Both open ends of a robot's hollow aluminium arm need closing against fingers, wires and anything else 1 mm thick or more (IP40), and they are opened again to reach the belts and wiring inside. The arm's section is 70 mm high and 128 wide at mid-height, with sides that curve in to 118 at top and bottom and 1.5 mm corner radii; each end face has four M3 threads, 10 deep, at 55 mm to either side and 31 mm above and below the section's centre. No load but a knock acts on it, and 300 are used a year.

This is a flat lid that should look like the end of the arm, so its outline follows the section exactly, curved sides and corner radii included. I laser cut it from 3 mm 5052 sheet and paint it with the arm. A moulded cap would need a tool and do no more.

Three millimetres is set by the screws. A countersunk M3 head needs a cone 1.7 mm deep, which leaves 1.3 mm of straight hole under it, and the heads end flush so nothing catches as the arm sweeps past. The threads lie only 4 mm from the top and bottom edges. The 6.7 mm cones therefore leave 0.6 mm of metal there, enough for a lid that carries nothing, but the holes have to be placed with care.

The model, in CadQuery:

```python
"""Outer cap."""

import cadquery as cq

CLEARANCE = {3: 3.4, 4: 4.5, 5: 5.5, 12: 13.5}
COUNTERSINK = 2.24  # times the thread, ISO 10642

ARM_EDGE = 1.5
CAP_T = 3
OUTER = dict(height=70, flat=118, width=128, screw_y=55, screw_in=4)


def arm_section(height, flat, width):
    """The barrelled section about its middle."""
    return (
        cq.Workplane("XY")
        .moveTo(-flat / 2, -height / 2)
        .lineTo(flat / 2, -height / 2)
        .threePointArc((width / 2, 0), (flat / 2, height / 2))
        .lineTo(-flat / 2, height / 2)
        .threePointArc((-width / 2, 0), (-flat / 2, -height / 2))
        .close()
    )


arm = OUTER
size = 3

cap = (
    arm_section(arm["height"], arm["flat"], arm["width"])
    .extrude(CAP_T)
    .edges("|Z")
    .fillet(ARM_EDGE)
    .faces(">Z")
    .workplane(origin=(0, 0, CAP_T))
    .rarray(2 * arm["screw_y"], arm["height"] - 2 * arm["screw_in"], 2, 2)
    .cskHole(CLEARANCE[size], COUNTERSINK * size, 90)
)

result = cap
```
